Cables and air hoses run along the frame and the tilting hopper of a shredder. They need small fixed points to which they can be strapped.

Requirements:
- 23 points on each machine, 920 a year.
- They sit on flat steel faces of plates and tubes, at least 8 mm thick.
- Bundles are 6 to 25 mm in diameter and lie lengthwise on the support. An ordinary cable tie must pass round support and bundle after painting.
- Some lines bend away right at the support and move as the hopper tilts by 35°, so they mustn't rub on a sharp corner.
- The load is the bundle's weight and a light tug.
- The machine shakes when it cuts lumps, and nothing may work loose.

Each point needs a bar to lie on and a gap beneath it for the tie. Both fit in one flat blank: a bridge 50 long and 18 high, laser-cut from 5 mm S235 and stood on edge. It needs no folding and no die, and 920 small blanks a year fit between larger ones on the sheet.

The opening is 30 wide and 11 high, so a tie can still be threaded through after painting. The bar above it is 7 high. Bundles lie along the bar, which supports them over most of its 50 mm length.

The bar's outer corners have a radius of 5, so a hose that bends away at the end rolls over a curve. The opening's corners have a radius of 3. These radii don't help a line that bends away sideways: left square, the cut edges along both faces of the bar would chafe hose and tie. They are therefore broken by 0.3 all round the bar, opening included, before the bridge is welded on. Only the edges of the soles stay square, for the weld.

Each leg ends in a foot 10 long. Both feet are welded down, so there is no screw for the shaking to loosen.

CAD program (build123d, mm):

```python
"""Tie bridge."""

from build123d import *

BRIDGE_L, BRIDGE_H, BRIDGE_BAR, BRIDGE_T = 50, 18, 7, 5
EDGE_BREAK = 0.3  # keeps the cut edges from chafing hose and tie
CUT = Mode.SUBTRACT


def outline(points, holes=()):
    """A sketch through corners (u, v) or (u, v, radius), less holes (diameter, centres)."""
    corners = [p[:2] for p in points]
    area = sum(a[0] * b[1] - a[1] * b[0] for a, b in zip(corners, corners[1:] + corners[:1]))
    with BuildSketch() as sketch:
        Polygon(*(corners if area > 0 else corners[::-1]), align=None)
        for u, v, radius in (p for p in points if len(p) == 3):
            fillet(sketch.vertices().sort_by_distance((u, v, 0))[0], radius)
        for d, centres in holes:
            with Locations(*centres):
                Circle(d / 2, mode=CUT)
    return sketch.sketch


leg, span = BRIDGE_L / 2, BRIDGE_L / 2 - BRIDGE_BAR - 3
half = [(leg, BRIDGE_H, 5), (leg, 0), (span, 0), (span, BRIDGE_H - BRIDGE_BAR, 3)]
with BuildPart() as part:
    extrude(Plane.XZ * outline([(hand * x, *rest) for hand in (1, -1) for x, *rest in half[::hand]]), BRIDGE_T / 2, both=True)
    chamfer(part.edges().filter_by(Axis.Y, reverse=True).sort_by(Axis.Z)[4:], EDGE_BREAK)  # all but the soles' four long edges, which are welded

result = part.part
```
